- **Job:** one of two crossed levers of 9-inch lineman's pliers. It carries a gripping jaw, a knife, a sleeve-crushing face and a handle.
- **Datum:** pivot axis at x = 0, nose toward +x; levers meet at z = 0; closed centre line y = 0. This jaw lies at +y, its handle at −y.
- **Pivot pin:** 8.5 mm shank through z = 0 to 8, ending in a 90° cone of 12 mm diameter at z = 8. Its 9.97 mm shoulder seats at z = 0.
- **Other lever:** its joint plate fills z = −8 to 0, with an 8.5 mm radius ahead of the pivot and a 15 mm radius centred at x = −6.5 behind. It swings 40° to a stop on this part.
- **Opposing knife:** meets this one at y = 0, z = −6, from x = 10.4 to 27.5.
- **Closed gaps to y = 0:** tip 0.25 mm at x = 47.5; crusher 0.6 mm.
- **Load:** 600 N at x = −150, cutting wire at x = 12; proof moment 115 N m.
- **Hardness:** edge 55 to 65 HRC, handle 35 to 50 HRC.
- **Limits:** head thickness 19.3 mm; handle within 27 mm of y = 0.
- **Quantity:** 200,000 a year.

The wire sees 600 × 150 / 12 = 7.5 kN, so this lever needs tough steel with a hard edge. I choose O1, drop forged, milled, tempered to 48 HRC and ground, with the knife induction-hardened to 60 HRC.

The joint plate is 8 mm thick and lies above the lap, while the knife hangs below it. That makes the jaw's root the critical place. A 2 mm fillet runs along the foot of the lap's front wall, and the pocket's rear walls lean 15° to buttress the knife. The same front wall stops the other plate at 40°.

The knife is a 75° wedge with a 0.1 mm land, running out in 2 mm radii. The pocket above it clears offcuts. Crossed grooves 0.4 mm deep cover the nose.

The hole is countersunk at 90° for the pin's end. Behind the crusher, a solid rounded handle bows out to about 25 mm from the centre line. Repeated full-force cuts still need a fatigue test at the jaw's root.

CAD program (CadQuery, mm):

```python
"""Fixed half. Its plate lies on the pocket's side, and holds the rivet's tail."""

from math import acos, copysign, cos, degrees, radians, sin, tan
import cadquery as cq

THICK = 16  # joint thickness to ASME B107.20
FACE = THICK / 2
NOSE_X, SIDE_Y = 47.5, 15.5
DRAFT = 7  # of the forged faces, but for the crusher's
TIP_GAP = 0.5  # shut; ASME B107.20 asks over 0 and up to 1.02
JAW_TAPER = 1  # degrees, so that the tips bite first on thin work
CRUSHER_GAP = 1.2  # shut, between milled lands; ASME B107.20 asks 0.38 to 1.60
CRUSHER_DRAFT = 12  # forged, at each side of the land
NECK_ANGLE = 15  # where the neck leaves the crusher face
CROWN = [(-14, 16.8, 18.6), (-1, 16, 17.8), (12, 14.5, 16.4), (25, 11.6, 13.8), (38, 7.4, 9.6), (50, 2.2, 3.4)]
BOSS_R = 8.5  # the plate ahead of the rivet
SEAM_X, SEAM_R, BLEND_R = -6.5, 15, 30  # the plate behind the rivet
SEAM_GAP = 0.3
WEB_R = 5  # from the boss into the jaw; it keeps a wire forward on the knives
FILLET_R, FILLET_DEPTH = 2, 0.7  # at the knife's ends, and sunk along the foot of the jaw's shoulder
ROOT_R = 1  # at the foot of the lap's rear wall
RUN_OUT_WIDTH, RUN_OUT_DEPTH, RUN_OUT_ARC = 10, 0.4, (140, 115)  # for the wheel that grinds the lap
STOP_RELIEF, STOP_LENGTH = 0.6, 14  # under the flank, to clear the shoulder's fillet at the stop
FLANK_ANGLE, FLANK_LENGTH = 24, 17.5  # the plate's straight edge
EAR_X, EAR_Y, HEEL_END = -14.3, 16.3, -16  # the widest point of the head
STEP_X, STEP_ANGLE, STEP_R = -36.5, 42, 2  # from the head down to the neck
FACET_X, FACET_ANGLE, FACET_SLOPE, FACET_REACH = 7.5, 40, 45, 12  # on the corner of the jaw's shoulder
CORNER_R = 1.5  # the crusher's inside corner
SWING = 40  # degrees from shut to the stop
KNIFE_START, KNIFE_END = 10.4, 27.5
KNIFE_Z, KNIFE_LAND = -6, 0.1
INNER_BEVEL = (KNIFE_Z + KNIFE_LAND, 40, 1.5, KNIFE_START)
OUTER_BEVEL = (KNIFE_Z, -35, 3.6, KNIFE_START)
THROAT = (-FACE, 90, 3.5, KNIFE_START - 0.6)  # the land runs on into the boss, to ease the notch there
POCKET_END, POCKET_Y, POCKET_ROOT_Y = 30.5, 6, 2
POCKET_REAR_ANGLE, POCKET_FRONT_ANGLE = 30, 22
POCKET_R = 2  # its forged corners
FLOOR_Z, FLOOR_ANGLE = -5, 20
FIXED_DRAFT = 15
RECESS_LENGTH, RECESS_ANGLE, RECESS_R = 16.5, 7, 6  # cutting clearance under the nose
KNURL_X, KNURL_PITCH, KNURL_TEETH, KNURL_DEPTH = 34.3, 1.5, 9, 0.4
KNURL_ROWS = 8  # teeth across the jaw
HANDLE = [
    (-16, 5.2, 20.8, 12.5, 1.5, 5.5),
    (-33, 7.1, 15, 12.5, 1.5, 5.5),
    (-51, 10.5, 10.9, 12.5, 1.5, 5.5),
    (-70, 15.2, 9.8, 12.3, 1.8, 5.3),
    (-90, 19.2, 9.1, 12, 2.1, 5.1),
    (-110, 20.7, 8.8, 11.7, 2.4, 4.8),
    (-130, 20, 8.6, 11.4, 2.7, 4.6),
    (-150, 17.4, 8.5, 11, 3.1, 4.3),
    (-165, 16.8, 8.4, 10.6, 3.4, 4),
    (-177, 17.6, 8.3, 10.2, 3.6, 3.8),
    (-184, 18.4, 8, 9.8, 3.7, 3.7),
]
SHANK_D = 8.5
TAIL_D = 12
BREAK = 0.3
ROOM = 500  # reaches past the whole part


def slope(angle):
    return tan(radians(angle))


def polar(length, angle):
    return cq.Vector(length * cos(radians(angle)), length * sin(radians(angle)), 0)


def wall(x, y, z, facing, lean):
    """A plane that faces so many degrees from +X and leans back as it rises."""
    return cq.Plane((x, y, z), normal=polar(1, facing) + cq.Vector(0, 0, slope(lean)))


def ahead(plane):
    """All the room that a plane faces."""
    return cq.Workplane(plane).rect(2 * ROOM, 2 * ROOM).extrude(ROOM)


SEAM = cq.Vector(SEAM_X, 0, 0)
BLEND_ANGLE = 90 + degrees(acos((BLEND_R - SIDE_Y) / (BLEND_R - SEAM_R)))
SEAM_END = SEAM + polar(SEAM_R, BLEND_ANGLE)
BLEND_CENTER = SEAM_END - polar(BLEND_R, BLEND_ANGLE)
BLEND_END = BLEND_CENTER + cq.Vector(0, BLEND_R, 0)
BOSS_END = polar(BOSS_R, FLANK_ANGLE - 90)
FLANK_END = BOSS_END - polar(FLANK_LENGTH, FLANK_ANGLE)
STOP_ANGLE = 90 - FLANK_ANGLE - SWING
SHOULDER_END = cq.Vector(BOSS_R / cos(radians(STOP_ANGLE)) - SIDE_Y * slope(STOP_ANGLE), SIDE_Y, 0)
SHOULDER = SHOULDER_END - cq.Vector(KNIFE_START, 0, 0)
SHOULDER_ANGLE = degrees(SHOULDER.getAngle(cq.Vector(0, 1, 0)))
FILLET_AT = cq.Vector(KNIFE_START, 0, FILLET_DEPTH - FILLET_R) - polar(FILLET_R, SHOULDER_ANGLE)
RELIEF_AT = BOSS_END + polar(FILLET_R - STOP_RELIEF, FLANK_ANGLE - 90)


def jaw_y(x):
    """The gripping face's distance from the centre line."""
    return TIP_GAP / 2 + (NOSE_X - x) * slope(JAW_TAPER)


def rounding(width, thick, r, draft=DRAFT):
    """Where a section's rounded corner leaves the drafted side, and where it meets the top."""
    top = thick / 2
    edge = width / 2 - top * slope(draft)
    reach = r * slope((90 - draft) / 2)
    return (edge + reach * sin(radians(draft)), top - reach * cos(radians(draft))), (edge - reach, top)


def section(x, y, width, thick, inner_r, outer_r):
    """Across a handle, above the parting line: drafted, and rounder toward the palm."""
    inner_side, inner_top = rounding(width, thick, inner_r)
    outer_side, outer_top = rounding(width, thick, outer_r)
    return (
        cq.Workplane("YZ", origin=(x, -y, 0))
        .moveTo(-width / 2, 0)
        .lineTo(width / 2, 0)
        .lineTo(*inner_side)
        .tangentArcPoint(inner_top, relative=False)
        .lineTo(-outer_top[0], outer_top[1])
        .tangentArcPoint((-outer_side[0], outer_side[1]), relative=False)
        .close()
        .val()
    )


def handle():
    """Above the parting line, like the heel and the crown."""
    x, y, width, thick, _, outer_r = HANDLE[-1]
    side, top = rounding(width, thick, outer_r)
    end = (
        cq.Workplane("YZ", origin=(x, -y, 0))
        .lineTo(-width / 2, 0)
        .lineTo(-side[0], side[1])
        .tangentArcPoint((-top[0], top[1]), relative=False)
        .lineTo(0, thick / 2)
        .close()
        .revolve(180, (0, 0), (0, -1))
    )
    return cq.Workplane(obj=cq.Solid.makeLoft([section(*row) for row in HANDLE])).union(end)


def heel():
    """The handle with its V-shaped step up to the head, and the drafted crusher face that runs out into the neck."""
    step = cq.selectors.BoxSelector((2 * STEP_X, 0.1 - EAR_Y, 0.1), (HEEL_END - 1, FACE, FACE))
    neck = (
        cq.Workplane(wall(STEP_X, -CRUSHER_GAP / 2, 0, 90 + NECK_ANGLE, DRAFT))
        .circle(FACE)
        .extrude(FACE)
    )
    return (
        cq.Workplane(origin=(HEEL_END - 3 * EAR_Y, 0, 0))
        .box(3 * EAR_Y, 2 * EAR_Y, THICK, centered=(False, True, False))
        .cut(ahead(wall(STEP_X, 0, 0, 270 - STEP_ANGLE, DRAFT)))
        .union(handle())
        .edges(step)
        .fillet(STEP_R)
        .cut(ahead(cq.Plane.XY((0, 0, FACE))))
        .cut(ahead(wall(0, 0, 0, 90, CRUSHER_DRAFT)))
        .cut(neck)
        .cut(ahead(wall(0, -CRUSHER_GAP / 2, 0, 90, 0)))
    )


def crown():
    """The room outside the jaw's rounded back."""
    rise = polar(1, 90 + DRAFT)
    wires = []
    for x, edge, ridge in CROWN:
        arc = cq.Edge.makeTangentArc(
            cq.Vector(x, ridge, 0), cq.Vector(0, rise.x, rise.y), cq.Vector(x, edge, FACE)
        )
        past = arc.endPoint() + arc.tangentAt(1) * 2
        points = [
            arc.endPoint(),
            past,
            cq.Vector(x, 2 * SIDE_Y, past.z),
            cq.Vector(x, 2 * SIDE_Y, 0),
            arc.startPoint(),
        ]
        lines = [cq.Edge.makeLine(a, b) for a, b in zip(points, points[1:])]
        wires.append(cq.Wire.assembleEdges([arc, *lines]))
    return cq.Workplane(obj=cq.Solid.makeLoft(wires))


def plate():
    """The jaw and its joint plate, above the parting line."""
    return (
        cq.Workplane()
        .moveTo(SEAM_END.x, SEAM_END.y)
        .threePointArc(SEAM + polar(SEAM_R, BLEND_ANGLE + 45), SEAM + polar(SEAM_R, BLEND_ANGLE + 90))
        .lineTo(HEEL_END, -EAR_Y)
        .lineTo(EAR_X, -EAR_Y)
        .lineTo(FLANK_END.x, FLANK_END.y)
        .lineTo(BOSS_END.x, BOSS_END.y)
        .threePointArc(polar(BOSS_R, (FLANK_ANGLE - 90) / 2), (BOSS_R, 0))
        .lineTo(KNIFE_END, 0)
        .lineTo(KNIFE_END, jaw_y(KNIFE_END))
        .lineTo(NOSE_X, jaw_y(NOSE_X))
        .lineTo(NOSE_X, SIDE_Y)
        .lineTo(BLEND_END.x, BLEND_END.y)
        .threePointArc(BLEND_CENTER + polar(BLEND_R, (90 + BLEND_ANGLE) / 2), SEAM_END)
        .close()
        .extrude(FACE)
        .edges(cq.selectors.NearestToPointSelector((BOSS_R, 0, FACE / 2)))
        .fillet(WEB_R)
    )


def lap():
    """Room for the other half's plate. Its straight shoulder stops that plate's flank at full swing."""
    rear_r = SEAM_R + SEAM_GAP
    low, high = SHOULDER_END - SHOULDER * 2, SHOULDER_END + SHOULDER
    return (
        cq.Workplane()
        .moveTo(SEAM_X - rear_r, 0)
        .threePointArc(SEAM + polar(rear_r, 225), (SEAM_X, -rear_r))
        .lineTo(SEAM_X, -2 * SIDE_Y)
        .lineTo(low.x, low.y)
        .lineTo(high.x, high.y)
        .lineTo(-2 * SIDE_Y, SIDE_Y)
        .close()
        .extrude(-THICK)
    )


def lap_cuts():
    """The lap, the run-out along its rear wall and under the crusher's corner, the shoulder's fillet and the flank's relief."""
    half = RUN_OUT_WIDTH / 2
    outer_r = SEAM_R + SEAM_GAP
    middle_r, inner_r = outer_r - half, outer_r - 2 * half
    first, last = RUN_OUT_ARC[0], sum(RUN_OUT_ARC)
    middle = (first + last) / 2
    start = polar(outer_r, first)
    corner = (
        cq.Workplane(origin=(HEEL_END - SEAM_R, -CRUSHER_GAP / 2, RUN_OUT_DEPTH))
        .rect(SEAM_R, RUN_OUT_WIDTH, centered=False)
        .extrude(-THICK)
    )
    run_out = (
        cq.Workplane(origin=(SEAM_X, 0, RUN_OUT_DEPTH))
        .moveTo(start.x, start.y)
        .threePointArc(polar(outer_r, middle), polar(outer_r, last))
        .threePointArc(polar(middle_r, last) + polar(half, last + 90), polar(inner_r, last))
        .threePointArc(polar(inner_r, middle), polar(inner_r, first))
        .threePointArc(polar(middle_r, first) + polar(half, first - 90), start)
        .close()
        .extrude(-THICK)
        .union(corner)
        .faces(">Z")
        .edges()
        .fillet(ROOT_R)
    )

    shoulder_fillet = (
        cq.Workplane(cq.Plane(FILLET_AT, (0, 0, -1), SHOULDER))
        .workplane(offset=-2 * SIDE_Y)
        .center(FACE, 0)
        .slot2D(2 * FACE + 2 * FILLET_R, 2 * FILLET_R)
        .extrude(4 * SIDE_Y)
    )
    floor = (
        lap()
        .cut(ahead(wall(FILLET_AT.x, FILLET_AT.y, FILLET_AT.z, SHOULDER_ANGLE, 0)))
        .union(shoulder_fillet)
    )

    diagonal = FILLET_R * cos(radians(45))
    relief = (
        cq.Workplane(cq.Plane(RELIEF_AT, polar(1, FLANK_ANGLE), (0, 0, 1)))
        .moveTo(-STOP_LENGTH - FILLET_R, 0)
        .threePointArc((-STOP_LENGTH - diagonal, diagonal), (-STOP_LENGTH, FILLET_R))
        .lineTo(STOP_LENGTH, FILLET_R)
        .threePointArc((STOP_LENGTH + diagonal, diagonal), (STOP_LENGTH + FILLET_R, 0))
        .close()
        .revolve(360, (0, 0), (1, 0))
    )
    return [floor, run_out, relief]


def facet():
    return (
        cq.Workplane(wall(FACET_X, SIDE_Y, -FACE, 90 + FACET_ANGLE, -FACET_SLOPE))
        .circle(FACET_REACH)
        .extrude(FACE)
    )


def lever():
    """What the two halves have in common."""
    upper = plate().cut(crown()).union(heel())
    lower = upper.mirror("XY")
    inside = cq.Vertex.makeVertex(SEAM_X - SEAM_R, 0, FACE / 2)
    corner = sorted(upper.edges().vals(), key=lambda edge: inside.distance(edge))[:2]
    body = upper.newObject(corner).fillet(CORNER_R).union(lower)
    for tool in [*lap_cuts(), facet()]:
        body = body.cut(tool)
    return body


def pocket(rear_draft):
    """Half of the six-sided pocket, as forged: drafted walls, round corners and a floor that falls to the knife."""
    walls = [wall(BOSS_R, POCKET_ROOT_Y, FACE, facing, rear_draft) for facing in (0, -POCKET_REAR_ANGLE)]
    walls += [wall(0, POCKET_Y, FACE, 270, DRAFT), wall(POCKET_END, 0, FACE, 180 + POCKET_FRONT_ANGLE, DRAFT)]
    room = cq.Workplane().box(2 * NOSE_X, 2 * SIDE_Y, 2 * THICK)
    for plane in (*walls, wall(0, 0, FLOOR_Z, 270, 90 - FLOOR_ANGLE)):
        room = room.intersect(ahead(plane))
    return room.edges().fillet(POCKET_R)


def off_knife(z, angle, along, away=FILLET_R):
    """The (y, z) that lies so far along a face of the knife, and so far off it."""
    return cq.Vector(0, z, 0) + polar(along, angle) + polar(away, angle + copysign(90, angle))


def knife_cut(z, angle, width, start):
    """The room over a face of the knife. The face is flat for the whole length of the edge, and runs out in radii."""
    beyond = copysign(FILLET_R, angle)
    first = off_knife(z, angle, 0).y - beyond
    last = off_knife(z, angle, width).y + beyond
    back = -BOSS_R - FILLET_R
    return (
        cq.Workplane("YZ", origin=(start - FILLET_R, 0, 0))
        .polyline([
            ((first - z) / slope(angle), first),
            ((last - z) / slope(angle), last),
            (back, last),
            (back, first),
        ])
        .close()
        .extrude(KNIFE_END - start + 2 * FILLET_R)
        .edges()
        .fillet(FILLET_R)
    )


def recess():
    """Under the nose, from the knife's end out to the tip."""
    middle = cq.Vector(NOSE_X, -FACE, 0) + polar(RECESS_R, -90 - RECESS_ANGLE)
    return (
        cq.Workplane("XZ", origin=(0, SIDE_Y, 0))
        .center(middle.x, middle.y)
        .slot2D(2 * RECESS_LENGTH + 2 * RECESS_R, 2 * RECESS_R, -RECESS_ANGLE)
        .extrude(2 * SIDE_Y)
    )


def knurl():
    """Vee grooves in two directions, from a straight one out to the tip."""
    reach = FACE + 2 * KNURL_PITCH
    grooves = cq.Workplane()
    for way in (1, -1):
        across = (way * KNURL_ROWS * KNURL_PITCH, 0, THICK)
        groove = (
            cq.Workplane(cq.Plane((0, 0, 0), (0, 1, 0), across))
            .workplane(offset=-reach)
            .polygon(4, 2 * KNURL_DEPTH)
            .extrude(2 * reach)
        )
        for k in range(1, KNURL_TEETH + KNURL_ROWS):
            grooves.add(groove.translate(((k - KNURL_ROWS / 2) * KNURL_PITCH, 0, 0)))
    straight = cq.Workplane(origin=(0, 0, -THICK)).polygon(4, 2 * KNURL_DEPTH).extrude(2 * THICK)
    return (
        grooves.combine()
        .intersect(cq.Workplane().box(NOSE_X, THICK, 2 * THICK, centered=(False, True, True)))
        .union(straight)
        .rotate((0, 0, 0), (0, 0, 1), -JAW_TAPER)
        .translate((KNURL_X, jaw_y(KNURL_X), 0))
    )


def jaw_cuts(rear_draft):
    """For a jaw whose pocket opens toward +Z."""
    return [pocket(rear_draft), *(knife_cut(*face) for face in (INNER_BEVEL, OUTER_BEVEL, THROAT)), recess(), knurl()]


part = lever()
for tool in jaw_cuts(FIXED_DRAFT):
    part = part.cut(tool)

result = (
    part.copyWorkplane(cq.Workplane(origin=(0, 0, FACE)))
    .cskHole(SHANK_D, TAIL_D, 90)
    .edges(cq.selectors.NearestToPointSelector((0, 0, 0)))
    .chamfer(BREAK)
)
```
